A desk hutch has an open bay in the middle, and this board is its floor, fixed for good. It carries 200 N of books and may sag 3 mm at most, creep included.

From the middle of the bay, the hutch's front face and the desk top:
- Partition faces at x ±335, each with a housing 8 mm deep, z 559 to 568.2, running from y 36 to 309.
- Stiles in front of the partitions, also to x ±335, back to y 36; their tongues reach y 44.
- Front rail: rear face y 22, with a tongue 6 mm thick and 8 long at z 556 to 562.
- Back frame: face y 309.
- The shelf's upper face is at z 568.
- Light fittings screw on underneath at x ±207, 233 and 297, y 70, and a cable clip at x 277, y 270.

Yearly need: 400.

With 18 mm plywood, 287 mm deep, the sag is 5·200·670³/(384·8000·139 500) = 0.7 mm. Creep may double that, still well inside 3 mm, and the front rail adds stiffness. So the board is routed from 18 mm veneered plywood.

Each end has a tongue 8 mm long, cut from the upper half of the thickness. It rests on the housing's lower edge, and the lower half butts against the partition and hides the joint.

The tongues start at y 56, behind the stiles. In front of that the board is 669 mm wide, which gives 0.5 mm of play beside each stile. The inside corners have a 6.5 mm radius, so a 12 mm cutter can run round them, and they end at y 49.5, clear of the stile's tongue.

The front groove, 6.2 x 8.2 mm, takes the rail. Pilots for the fittings are 2 mm and only 12 deep, so the upper face stays whole.

CAD program (OpenSCAD, mm):

```openscad
// Fixed shelf. z = 0 is its underside, 550 above the desk top; x and y are measured as in the hutch.

$fn = 96;

DEPTH = 330;
BOARD = 18; // plywood, bought veneered and calibrated to +-0.2; the band on its bare edges is not drawn
FRONT = 22; // thickness of posts and rails
BAY = 335; // half the open bay
// depth of housings, thickness of the front rail's tongue, its play in the groove
HOUSE = 8;
TONGUE = 6;
FIT = 0.2;
// the housed tongues start behind the stiles
NOTCH_END = 56;
NOTCH_R = 6.5;
STILE_PLAY = 0.5;
CHEEK = (BOARD - TONGUE) / 2;
// thickness of the sheets and of the frame
SHEET = 6;
RIB = 15;
REAR = DEPTH - SHEET - RIB;
SMALL_PILOT = 2;
PILOT_DEPTH = 12;
BAR_L = 400;
BAR_Y = 70;
DIMMER_L = 50;
DIMMER_X = 265;
KIT_HOLE = 7;
CLIP_Y = 270;
CLIP_SCREW_X = 12;
KIT_SCREWS = concat(
    [for (kit = [[0, BAR_L], [DIMMER_X, DIMMER_L]], s = [-1, 1])
        [kit[0] + s * (kit[1] / 2 + KIT_HOLE), BAR_Y]],
    [[DIMMER_X + CLIP_SCREW_X, CLIP_Y]]
);
eps = 0.01; // overlap of cutters

// A box between the two sizes of x, of y and of z.
module block(x, y, z) {
    translate([min(x), min(y), min(z)])
        cube([abs(x[1] - x[0]), abs(y[1] - y[0]), abs(z[1] - z[0])]);
}

// Outline of a board of the given width, with its notches rounded inside.
module outline(width) {
    offset(r = -NOTCH_R) offset(delta = NOTCH_R) {
        translate([-width / 2 + STILE_PLAY, FRONT])
            square([width - 2 * STILE_PLAY, REAR - FRONT]);
        translate([-width / 2 - HOUSE, NOTCH_END])
            square([width + 2 * HOUSE, REAR - NOTCH_END]);
    }
}

// A fixed board with a barefaced tongue at each end and a groove for its front rail.
module deck(width) {
    difference() {
        linear_extrude(height = BOARD) outline(width);
        for (s = [-1, 1])
            block([s * width / 2, s * (width / 2 + HOUSE + eps)], [FRONT - eps, REAR + eps], [-eps, BOARD / 2]);
        block([-width / 2, width / 2], [FRONT - eps, FRONT + HOUSE + FIT], [CHEEK, CHEEK + TONGUE + FIT]);
    }
}

module pilots() {
    for (p = KIT_SCREWS)
        translate([p[0], p[1], -eps])
            cylinder(d = SMALL_PILOT, h = PILOT_DEPTH + eps);
}

difference() {
    deck(2 * BAY);
    pilots();
}
```
